A pasta machine's steel roller, 25 mm in diameter and 149.2 mm long, carries dough down out of the nip. This part must peel the sheet off on the nip side of the roller's lowest point, pressing along the full length. It is carried by a stainless bar with a 6 mm wide face. Measured from the roller's axis, the middle of that face lies 16.2 mm away from the nip and 14.4 mm down. The face leans 22° from upright, top away from the nip, and looks away from the roller.

The side plates are 150 mm apart. One of the machine's two rollers also shifts during use, by up to 2.05 mm away from the nip and 1 mm down, while the bar stays still. The part touches food and is brushed clean. 200,000 are needed a year.

The edge has to follow a moving roller, so it should be a spring. I use 0.3 mm stainless 301 spring strip, 149.4 mm long, which leaves 0.3 mm at each side plate.

An 8.5 mm flange lies on the bar's face and is laser welded there. After a right-angle bend of 1.4 mm mean radius, an 18 mm blade rises at 22° and touches the roller 10° before its lowest point.

The shape is drawn as it sits. The die bends the blade 5° further, so the roller pushes it back by 18 x tan 5° = 1.6 mm. The stress is 1.5 x 193,000 x 1.6 x 0.3 / 18² = about 430 MPa. On the shifting roller the deflection runs from about 1.5 to 2.3 mm, so the blade never lets go, and the stress stays below 650 MPa, which hard-rolled 301 bears.

A progressive die makes it from coil, since the section is the same all along.

CAD program (FreeCAD, mm):

```python
"""Scraper."""

import math

import FreeCAD as App
import Part
from FreeCAD import Vector

HALF = 75
SCRAPER_T, SCRAPER_R, SCRAPER_HALF, BLADE_L, SCRAPER_FLANGE = 0.3, 1.4, HALF - 0.3, 18, 8.5
BLADE_AT = 10
BLADE_SLOPE = 22
BLADE_BITE = 0.1
ROLLER_D = 25


def polar(radius, angle):
    return Vector(radius * math.cos(math.radians(angle)), radius * math.sin(math.radians(angle)), 0)


SCRAPER_TIP = polar((ROLLER_D + SCRAPER_T) / 2 - BLADE_BITE, BLADE_AT - 90)
SCRAPER_ROOT = SCRAPER_TIP - polar(BLADE_L, BLADE_SLOPE)

# x runs along the blade, y along the flange
bend_centre = Vector(SCRAPER_R, SCRAPER_R, 0)
outer_mid = bend_centre + polar(SCRAPER_R + SCRAPER_T / 2, 225)
inner_mid = bend_centre + polar(SCRAPER_R - SCRAPER_T / 2, 225)

p1 = Vector(BLADE_L, -SCRAPER_T / 2, 0)
p2 = Vector(SCRAPER_R, -SCRAPER_T / 2, 0)
p3 = Vector(-SCRAPER_T / 2, SCRAPER_R, 0)
p4 = Vector(-SCRAPER_T / 2, SCRAPER_FLANGE, 0)
p5 = Vector(SCRAPER_T / 2, SCRAPER_FLANGE, 0)
p6 = Vector(SCRAPER_T / 2, SCRAPER_R, 0)
p7 = Vector(SCRAPER_R, SCRAPER_T / 2, 0)
p8 = Vector(BLADE_L, SCRAPER_T / 2, 0)

profile = Part.Wire([
    Part.LineSegment(p1, p2).toShape(),
    Part.Arc(p2, outer_mid, p3).toShape(),
    Part.LineSegment(p3, p4).toShape(),
    Part.LineSegment(p4, p5).toShape(),
    Part.LineSegment(p5, p6).toShape(),
    Part.Arc(p6, inner_mid, p7).toShape(),
    Part.LineSegment(p7, p8).toShape(),
    Part.LineSegment(p8, p1).toShape(),
])
scraper = Part.Face(profile).extrude(Vector(0, 0, 2 * SCRAPER_HALF))
scraper.Placement = App.Placement(
    SCRAPER_ROOT - Vector(0, 0, SCRAPER_HALF),
    App.Rotation(Vector(0, 0, 1), BLADE_SLOPE),
)

result = scraper
Part.show(result)
```
